- This part strips litter clumps off a wire rake as the rake is drawn past it, over a waste bin.
- The rake has 34 parallel wires, 2.2 mm thick at 10.2 mm pitch, symmetric about the middle. That makes 33 gaps of 8.0 mm. All but the two outermost wires are joined in pairs at their lower ends, which closes 16 of the gaps there; the rake stops just before these ends reach the teeth, and leaves forward past the tips.
- It is carried by a flat steel bar, 338 x 15 x 1.0 mm. Datum: the bar's front edge. Nine 2 mm holes lie 2.6 mm behind it, at 40.8 mm pitch about the middle.
- The bar is screwed down on a sill whose edge lies 5.5 mm behind the datum; nothing may reach below the bar behind that edge.
- The rake may arrive slightly out of line, and must neither jam nor be scratched.
- Wet, sticky clay and urine; washed often.
- 30,000 a year.

Something has to stand in every gap and give way if a wire hits it, which rules out a rigid comb. I mould 33 silicone teeth at the wires' own pitch, straight onto the steel bar in a compression mould.

Each tooth is 22 mm long, of which 1 mm is sunk in the strip at its root and 21 mm stands free. It tapers from 3.6 x 5.2 mm at the root to 2.0 x 1.6 mm at the tip, so it bends most at its end. In an 8 mm gap that leaves 2.2 mm each side at the root and 3 mm at the tip, room for a rake out of line. The price is that the teeth push clumps off but don't wipe the wires clean.

A 6 mm high strip wraps the bar's front 5.2 mm, stopping 0.3 mm short of the sill. Silicone flows through the nine holes and locks the two faces together, so the grip doesn't depend on adhesion alone.

The model, in FreeCAD:

```python
"""Comb. Silicone teeth, moulded over the bar's edge.

The datum, the bar's front edge, lies at x = 533.5; the bar's underside is z = 0, its middle y = 0, and the teeth point to +x.
"""

import FreeCAD as App
import Part
from FreeCAD import Vector

SILL_X = 528
BAR_X, BAR_W, BAR_HALF, BAR_T, TOOTH_L = 518.5, 15, 169, 1.0, 22
WIRE_PITCH = 10.2
TINES = 16


def rect(x, y0, y1, z0, z1):
    """A rectangular wire across the tooth at x."""
    return Part.makePolygon([Vector(x, y0, z0), Vector(x, y1, z0), Vector(x, y1, z1), Vector(x, y0, z1), Vector(x, y0, z0)])


COMB_YS = [(k - TINES) * WIRE_PITCH for k in range(2 * TINES + 1)]  # one tooth in each gap of the rake
KEY_HOLE, KEY_HOLES = 2, [(BAR_X + BAR_W - 2.6, y) for y in COMB_YS[::4]]


def make_comb_bar():
    bar = Part.makeBox(BAR_W, 2 * BAR_HALF, BAR_T, Vector(BAR_X, -BAR_HALF, 0))
    # the silicone keys through these
    holes = [Part.makeCylinder(KEY_HOLE / 2, BAR_T + 2, Vector(x, y, -1)) for x, y in KEY_HOLES]
    return bar.cut(Part.makeCompound(holes))


root, mid = BAR_X + BAR_W + 1.5, BAR_T / 2
tooth = Part.makeLoft([rect(root, -1.8, 1.8, mid - 2.6, mid + 2.6), rect(root + TOOTH_L, -1, 1, mid - 0.6, mid + 1)], True, True)

length = 2 * (BAR_HALF - 2)
comb = Part.makeBox(root + 1 - (SILL_X + 0.3), length, 6, Vector(SILL_X + 0.3, -length / 2, mid - 3))
comb = comb.makeFillet(1, [e for e in comb.Edges if abs(e.Length - length) < 1e-3])
comb = comb.multiFuse([tooth.translated(Vector(0, y, 0)) for y in COMB_YS]).removeSplitter()
comb = comb.cut(make_comb_bar()).removeSplitter()

result = comb
Part.show(result)
```
